A palm-sized indoor quadcopter has a narrow body, open above its battery. This part closes it and lifts off by hand. In mm: z from the floor, y aft from the rotors' centre, x sideways.
- Body's edge: z 24.4 at the nose (22.2 at its corners), 26.5 from y -31 to -12, rising from 28.4 to 29.4 amidships, 27.2 from y 14 aft. Continue its skin flush: at that edge, half width 16.3 (z 26.5), nose y -38.0, tail y 29.2.
- Four ledges inside the body: underside z 19.5, edges at x ±15.0 (y -18) and ±14.0 (y 22.6), 5.6 long.
- A sprung tongue rises to z 30.4, as far aft as y 22.9.
- Camera (x ±4) and light guide (x 7.3, top z 21.6, but upright at the back only up to z 19.8) have their backs at y -33.4 and must not slide aft. The battery begins at y -32.1.
- Fingers must reach a 12 wide grip ridge on the battery at y 28.
- Blades pass at z 36.
- 500,000 a year.

The shell carries no flight load, so it is a thin PC-ABS injection moulding with a 0.9 mm wall. The crown is at z 32. Its arc falls toward the tail, and the inside still clears the raised tongue by about 0.1 mm.

Four hooks, 5 mm wide, reach under the ledges. Each overlaps its ledge by 0.4 mm on a leg 0.9 mm thick and 7 mm long, so snapping in strains it by about 1.5 x 0.9 x 0.4 / 7² = 1.1 %, which PC-ABS takes again and again. The catch slopes 20 degrees from square, so that a hand can still lift the shell. A slide on each side of the mould forms the barbs.

One tab, 10.2 mm wide, comes down to z 18.6 in the 1.3 mm between camera and battery. It stands behind both the camera and the light guide, so neither needs a fastener.

A notch 15 mm wide at its inner end, opening toward the tail, lets a finger reach the ridge.

The model, in CadQuery:

```python
"""Top shell."""

import math
import cadquery as cq

WALL = 0.9
FIT = 0.1  # play between mouldings
RIM_Z, PARTING_Z = 12.4, 15
CHINE = [(RIM_Z, 17.05, -38.35, 29.8), (PARTING_Z, 17.3, -38.5, 29.9)]
FLANK_LEVELS = (PARTING_Z, 17.5, 20, 22.5, 25, 27, 28.5, 29.8, 30.8, 31.7, 32.5)
FLANK_ROLL = [(-0.9, -3.6, 5), (0.5, 9.5, 6), (-0.4, -7, 8)]  # side, nose and tail above the parting: even lean, roll toward the crown, and its power
FLANK = [(z, *[size + lean * t + roll * t ** power for size, (lean, roll, power) in zip(CHINE[1][1:], FLANK_ROLL)])
         for z in FLANK_LEVELS for t in [(z - PARTING_Z) / (FLANK_LEVELS[-1] - PARTING_Z)]]
NOSE_R, NOSE_SHARE, FACET_LENGTH, CORNER_R = 37, 0.74, 6.4, 5
TAIL_LENGTH, TAIL_TAPER, TAIL_R = 13.5, 1.5, 40
CROWN_Y, CROWN_Z, CROWN_ACROSS_R, CROWN_ALONG_R, SHOULDER_R = 4, 32, 100, 340, 2.5
CROWN_HALF, CROWN_SPAN, CREASE_X = 22, 16, 13.2  # a bevel at 45 degrees runs along each shoulder, outside the crease
FRONT_SEAM_Z, WAIST_SEAM_Z, REAR_SEAM_Z, LOBE_Z, BROW_Z = 26.5, 29.4, 27.2, 22.2, 24.4
SEAM = [(-33.4, LOBE_Z), (-31.2, FRONT_SEAM_Z), (-12, FRONT_SEAM_Z), (-10.8, WAIST_SEAM_Z - 1), (6, WAIST_SEAM_Z), (11, WAIST_SEAM_Z), (14, REAR_SEAM_Z)]
BROW_HALF, LOBE_HALF = 9.9, 11.6
SHELL_NOTCH = (23.4, 7.6, 10.2)  # depth line, half width there, half width at the tail
TAIL_Y = CHINE[1][3]
BATTERY_L = 62
BATTERY_FRONT = TAIL_Y - BATTERY_L
HOOKS = [(-18, 15.0), (22.6, 14.0)]  # place along the body and edge of the frame's ledge
HOOK_W, HOOK_Z, BARB, CATCH_ANGLE = 5, 19.5, 0.5, 20
CAMERA_DEPTH = 3.2
CAMERA_FACE_Y = -36.6
KEEPER_X, KEEPER_W, KEEPER_Z = 3.1, 10.2, 18.6


def plan(half, nose, tail):
    """The body's outline from above: a bowed nose, a facet at each front corner and a tapering tail."""
    x = NOSE_SHARE * half
    right = [(x, nose + x * x / (2 * NOSE_R)), (half, nose + FACET_LENGTH), (half, tail - TAIL_LENGTH), (half - TAIL_TAPER, tail)]
    left = [(-a, b) for a, b in reversed(right)]
    outline = cq.Workplane("XY").polyline([*right, *left]).threePointArc((0, nose), right[0]).close().val()
    outline = outline.fillet2D(CORNER_R, sorted(outline.Vertices(), key=lambda v: v.Y)[:4])
    return outline.fillet2D(TAIL_R, [v for v in outline.Vertices() if abs(v.Y - tail + TAIL_LENGTH) < 0.01])


def hull(levels):
    return cq.Solid.makeLoft([plan(*sizes).moved(cq.Location((0, 0, z))) for z, *sizes in levels])


def inset(levels, wall):
    """The levels of a surface that lies one wall inside."""
    out = []
    for k, (z, *sizes) in enumerate(levels):
        below, above = levels[max(k - 1, 0)], levels[min(k + 1, len(levels) - 1)]
        steps = [wall * math.hypot(1, (b - a) / (above[0] - below[0])) for a, b in zip(below[1:], above[1:])]
        out.append((z, sizes[0] - steps[0], sizes[1] + steps[1], sizes[2] - steps[2]))
    return out


def arched(section):
    """A section across the body, carried along the crown's arc from nose to tail."""
    pivot_z = CROWN_Z - CROWN_ALONG_R
    return (
        section.revolve(CROWN_SPAN, (0, pivot_z), (1, pivot_z))
        .rotate((0, CROWN_Y, pivot_z), (1, CROWN_Y, pivot_z), -CROWN_SPAN / 2)
    )


def crown(wall=0.0):
    """All that lies under the shell's doubly curved top."""
    half, top = CROWN_HALF, CROWN_Z - wall
    edge = top - half ** 2 / (2 * CROWN_ACROSS_R)
    return arched(
        cq.Workplane("XZ", origin=(0, CROWN_Y, 0))
        .moveTo(-half, edge)
        .threePointArc((0, top), (half, edge))
        .lineTo(half, 0)
        .lineTo(-half, 0)
        .close()
    )


def bevels(wall=0.0):
    """All that lies under the shoulders' two bevels."""
    ridge = CROWN_Z - CREASE_X ** 2 / (2 * CROWN_ACROSS_R) + CREASE_X - math.hypot(wall, wall)
    return arched(
        cq.Workplane("XZ", origin=(0, CROWN_Y, 0))
        .polyline([(CROWN_HALF, 0), (CROWN_HALF, ridge - CROWN_HALF), (0, ridge), (-CROWN_HALF, ridge - CROWN_HALF), (-CROWN_HALF, 0)])
        .close()
    )


def below_seam():
    """All that lies under the seam between frame and shell."""
    reach = 60
    below = (
        cq.Workplane("YZ")
        .polyline([(-reach, 0), (reach, 0), (reach, REAR_SEAM_Z), *reversed(SEAM), (-reach, LOBE_Z)])
        .close()
        .extrude(reach, both=True)
    )
    brow = (
        cq.Workplane("XZ", origin=(0, SEAM[0][0] - 1, 0))
        .polyline([(-LOBE_HALF, LOBE_Z - 1), (LOBE_HALF, LOBE_Z - 1), (LOBE_HALF, LOBE_Z), (BROW_HALF, BROW_Z), (-BROW_HALF, BROW_Z), (-LOBE_HALF, LOBE_Z)])
        .close()
        .extrude(reach + SEAM[0][0] - 1)
    )
    return below.union(brow)


def tail_notch(notch, low, high, taper=0.0):
    """A finger notch in the tail, as a cutter between two heights."""
    y, inner, outer = notch
    beyond = outer + (outer - inner) * 4 / (TAIL_Y - y)
    outlines = []
    for z, more in ((low, 0), (high, (high - low) * math.tan(math.radians(taper)))):
        side = [(inner + more * 0.6, y - more), (beyond + more * 1.3, TAIL_Y + 4)]
        points = [*side, *[(-a, b) for a, b in reversed(side)]]
        outline = cq.Wire.makePolygon([cq.Vector(a, b, z) for a, b in points], close=True)
        outlines.append(outline.fillet2D(1.5, sorted(outline.Vertices(), key=lambda v: v.Y)[:2]))
    return cq.Solid.makeLoft(outlines)


def hook(y, x):
    """One of the shell's hooks, for a ledge whose edge is at x; its catch is nearly square: it takes 4 to 16 N to lift the tail."""
    back, face, seam = x - FIT - WALL, x - FIT, FRONT_SEAM_Z if y < 0 else REAR_SEAM_Z
    return (
        cq.Workplane("XZ", origin=(0, y, 0))
        .polyline([(back, HOOK_Z - 1.7), (face - 0.2, HOOK_Z - 1.7), (face + BARB, HOOK_Z - 0.6), (face + BARB, HOOK_Z - BARB * math.tan(math.radians(CATCH_ANGLE))), (face, HOOK_Z), (face, seam),
                   (face + 2, seam), (face + 2, CROWN_Z), (back - 0.15, CROWN_Z)])
        .close()
        .extrude(HOOK_W / 2, both=True)
    )


def keeper():
    """A tab of the shell comes down behind the nose camera and the light guide and keeps them in their seats."""
    return (
        cq.Workplane("XY", origin=(KEEPER_X, (CAMERA_FACE_Y + CAMERA_DEPTH + BATTERY_FRONT) / 2 - 0.03, KEEPER_Z))
        .rect(KEEPER_W, WALL + 0.03)
        .workplane(offset=CROWN_Z - KEEPER_Z)
        .rect(KEEPER_W + 1, WALL + 0.3)
        .loft()
    )


def canopy(wall=0.0):
    """The flanks closed by the crown, blended into it and bevelled, or what lies one wall inside."""
    return (
        cq.Workplane(obj=hull(inset(FLANK, wall)))
        .intersect(crown(wall))
        .faces(">Z")
        .edges()
        .fillet(SHOULDER_R - wall)
        .intersect(bevels(wall))
    )


def make_top_shell():
    shell = (
        canopy()
        .cut(canopy(WALL))
        .cut(below_seam())
        .cut(tail_notch(SHELL_NOTCH, 26, 33, taper=2))
    )
    mid_wall = canopy(WALL / 2)  # hooks and keeper end halfway through the wall
    for y, x in HOOKS:
        leg = hook(y, x).intersect(mid_wall)
        shell = shell.union(leg).union(leg.mirror("YZ"))
    return shell.union(keeper().intersect(mid_wall))


result = make_top_shell()
```
